This is the outer wall of the fixed half of a split furnace body, between end caps 260 mm wide and 250 mm apart that reach 115 mm behind the tube's axis. From that axis and mid-height, the body's 11 kg or so, centred up to about 155 mm before the back as the door swings, hang on four M6 screws, 91 mm out and 100 mm up and down, through bars 40 mm high on a column 100 mm wide. The right wall takes door hinges (M4, 18 mm back, 60 and 96 mm up and down), the door's lead and a thermal cut-out with reset button; the left wall takes a latch catch (M4, 26.5 mm back, 7 mm up and down). Through the back pass 5 mm thermocouples at 0 and 40 mm up, two leads, and cooling air. Its 60 mm fan, 57 mm in bore with a 32 mm hub, must come out backward with its plug. Only the fibre inside may touch the door. 300 a year.

Everything fixed meets in this wall, so I fold it from one blank of 1.5 mm DC01 and let the laser place all the holes together.

As the door swings, the body's weight pulls on the upper column screws with up to 110 N × 155 mm / 200 mm = 85 N, or 43 N each. Pressed-in M6 nuts in the sheet take that.

The column covers the middle of the back, so air enters on its left and leaves on its right. The fan's hatch is 62 mm wide for the fan and 92 mm high for its plug, and starts 5 mm beyond the column's edge. The outlet has 24 slots of 38 × 4 mm, too narrow for a fingertip. They add up to about 3,600 mm², twice the fan's open ring of 1,750 mm², and end 9 mm short of the bars.

The front edges turn inward by 18 mm, which stiffens the open side. They stay 1 mm behind the parting plane, so the fibre closes first. Thermocouples pass through 7 mm holes, 1 mm clear all round.

The part in build123d (millimetres):

```python
"""Rear shell."""

from build123d import *

SHEET = 1.5  # casings; bends have an inside radius of one thickness unless another is named
CLEAR = {3: 3.4, 4: 4.5, 5: 5.5, 6: 6.6}  # clearance holes
CLINCH = {3: (4.2, 6.3, 1.5), 4: (5.4, 7.9, 2), 5: (6.4, 8.7, 2), 6: (8.7, 11, 4)}  # shank, body, height
M3 = (3, 0.5)
BODY_W, BODY_D, BODY_H = 260, 230, 320
BODY_R = 8  # upright corners
CAP_H = 35
GAP = 1  # from the parting plane to the casing; only the fibre faces meet
RETURN = 18  # how far the front edges turn inward
SIDE, BACK, SHELL_TOP = BODY_W / 2, BODY_D / 2, BODY_H / 2 - CAP_H
SLOT_L = 38
FAN_X, REAR_SLOT_X = -86, 81  # air comes in left of the column and leaves right of it
HATCH = (62, 92)
HATCH_PITCH = (48, 108)
GRILLE_W = 4
GRILLE_PITCH = 6
OUTLET_ROWS = 24
PROBE_HOLE = 7
PROBE_STUDS = 26
PROBE_Z = (0, 40)
WALL_Y, WALL_Z = (14, 62), 26  # screws of the cut-out's bracket
CUTOUT_Y = 45
RESET_BOOT = (12, 8)  # a closed grommet in the right wall, through which a finger presses the button; hole, bore
LEAD_AT, LEAD_BUSH = (68, 88), (15.9, 14.3, 8.8, 8, 20)  # strain relief of the door lead: hole, its flats, cord, head, length
SUPPLY_D = 7
SUPPLY_AT, SUPPLY_BUSH = (111, 78), (12.7, 11.4, SUPPLY_D, 6, 15)  # and of the supply lead
SENSOR_Z, SENSOR_GROMMET = -50, (8, 5)  # where the door sensor's wires leave through the back; hole, bore
MOUNT_ALONG, MOUNT_ACROSS = 200, 182  # pitches of the four column screws, upright and across
HINGE_Z = 78
HINGE_SCREW = (18, 18)
CATCH_Y, CATCH_HOLE = 17, (9.5, 7)
CUT = Mode.SUBTRACT
X, Y, Z = Vector(1, 0, 0), Vector(0, 1, 0), Vector(0, 0, 1)
BOTH = (-1, 1)


def facing(way, *point):
    """A place whose z axis points the given way."""
    return Plane(origin=point, z_dir=way).location


def within(frames, places):
    return [frame * place for frame in frames for place in places]


def raised(places, height):
    return [place * Pos(0, 0, height) for place in places]


def folded(points, thickness, plane=Plane.XY, radii=None):
    """The section of a bent sheet that lies to the left of the points; radii names larger inside radii by point."""
    line = [Vector(p) for p in points]
    normals = [Z.cross(b - a).normalized() for a, b in zip(line, line[1:])]
    pairs = list(zip([normals[0], *normals], [*normals, normals[-1]]))
    other = [p + (a + b) * (thickness / (1 + a.dot(b))) for p, (a, b) in zip(line, pairs)]
    with BuildSketch() as section:
        Polygon(*line, *other[::-1], align=None)
        for k, (a, b) in enumerate(pairs[1:-1], 1):
            radius = (radii or {}).get(k, thickness)
            inner, outer = (other[k], line[k]) if a.cross(b).Z > 0 else (line[k], other[k])
            fillet(section.vertices().sort_by_distance(inner)[0], radius)
            fillet(section.vertices().sort_by_distance(outer)[0], radius + thickness)
    return plane * section.sketch


def flatted(d, flats):
    with BuildSketch() as section:
        Circle(d / 2)
        Rectangle(2 * d, flats, mode=Mode.INTERSECT)
    return section.sketch


CATCH = Plane((-SIDE, CATCH_Y, 0), x_dir=Y, z_dir=-X).location
MOUNTS = [facing(Y, i * MOUNT_ACROSS / 2, BACK, j * MOUNT_ALONG / 2) for i in BOTH for j in BOTH]
HINGE_SCREWS = {hand: [facing(-hand * X, hand * (SIDE - SHEET), HINGE_SCREW[0], i * HINGE_Z + j * HINGE_SCREW[1]) for i in BOTH for j in BOTH] for hand in BOTH}
CATCH_SCREWS = [CATCH * Pos(CATCH_HOLE[0], s * CATCH_HOLE[1], 0) for s in BOTH]
WALL_SCREWS = [facing(X, SIDE, y, s * WALL_Z) for y in WALL_Y for s in BOTH]
FAN_SEAT = Plane((FAN_X, BACK, 0), x_dir=X, z_dir=Y).location  # where the fan's plate lies on the rear wall
HATCH_SCREWS = [FAN_SEAT * Pos(i * HATCH_PITCH[0] / 2, j * HATCH_PITCH[1] / 2, SHEET) for i in BOTH for j in BOTH]
RESET = facing(X, SIDE, CUTOUT_Y, 0)
PROBES = [Plane((0, BACK, z), x_dir=Z, z_dir=Y).location for z in PROBE_Z]
PROBE_FIXINGS = within(PROBES, [Pos(s * PROBE_STUDS / 2, 0, 0) for s in BOTH])


def make_shell(hand):
    """Outer wall of one half; hand is the side that has the hinges."""
    lip = SIDE - RETURN
    with BuildPart() as shell:
        section = [(lip, GAP), (SIDE, GAP), (SIDE, BACK), (-SIDE, BACK), (-SIDE, GAP), (-lip, GAP)]
        extrude(folded(section, SHEET, radii={2: BODY_R - SHEET, 3: BODY_R - SHEET}), amount=SHELL_TOP, both=True)
        with Locations(*HINGE_SCREWS[hand]):
            Hole(CLEAR[4] / 2, SHEET)
        extrude(facing(X, hand * SIDE, *LEAD_AT) * flatted(*LEAD_BUSH[:2]), amount=SHEET, both=True, mode=CUT)
    return shell.part


with BuildPart() as shell:
    add(make_shell(1))
    with BuildSketch(Plane.XZ.offset(-BACK)):
        with Locations((REAR_SLOT_X, 0)), GridLocations(0, GRILLE_PITCH, 1, OUTLET_ROWS):
            SlotOverall(SLOT_L, GRILLE_W)
        with Locations((FAN_X, 0)):
            RectangleRounded(*HATCH, 4)
        with Locations((0, SENSOR_Z)):
            Circle(SENSOR_GROMMET[0] / 2)
        with Locations(SUPPLY_AT):
            add(flatted(*SUPPLY_BUSH[:2]))
    extrude(amount=SHEET, mode=CUT)
    nuts = [(MOUNTS, CLINCH[6][0]), (CATCH_SCREWS + raised(HATCH_SCREWS, -SHEET), CLINCH[4][0])]
    for places, d in (*nuts, (WALL_SCREWS, CLEAR[3]), ([RESET], RESET_BOOT[0]), (PROBE_FIXINGS, M3[0]), (PROBES, PROBE_HOLE)):
        with Locations(*places):
            Hole(d / 2, SHEET)

result = shell.part
```
